Heat has to cross two small gaps inside a fibre module that makes 1 W in all. Take the metal housing's face as datum in each place. At the first, a flat chip lies 0.6 mm below a pedestal 4.4 mm square. At the second, a round laser can, 4.8 mm in diameter and 3.4 mm long, comes within 0.6 mm of a flat roof.

Both gaps may vary by 0.1 mm. The chip's solder joints and the can's alignment tolerate only a light push. The part is placed on the metal by hand before the electronics go in, and must stay there upside down. The case runs at up to 70 °C. One design should serve both places: 600,000 a year.

The gap varies and one surface is round, so the filler must be soft. I choose ceramic-filled silicone sheet, which conducts heat, gives under a light push and holds to the metal by its own tack.

At 0.8 thick it is squeezed by 0.2, or 25%, in a 0.6 gap. In a 0.7 gap 0.1 of squeeze remains. That holds only at full thickness: such sheet is commonly sold to ±10%. A 0.75 sheet could come 0.675 thick, miss by 0.025 and leave air in the gap; the thinnest 0.8 sheet, 0.72, still touches, with 0.02 of squeeze. The thickest, 0.88, is squeezed by 0.38, or 43%, in a 0.5 gap, so the sheet must be a very soft grade, and its push on the chip and the can is still to be measured. A 4.0 square fits the 4.4 pedestal with 0.2 to spare all round and is longer than the can. The 0.5 corner radii suit a steel-rule die and are less likely to lift when the pad is placed.

CAD program (OpenSCAD, mm):

```openscad
// Thermal pad.

$fn = 96;

PAD = 4.0;
PAD_T = 0.8; // 10% thinner, it still fills a 0.7 gap
PAD_R = 0.5;

linear_extrude(PAD_T)
    offset(r = PAD_R)
        square(PAD - 2 * PAD_R, center = true);
```
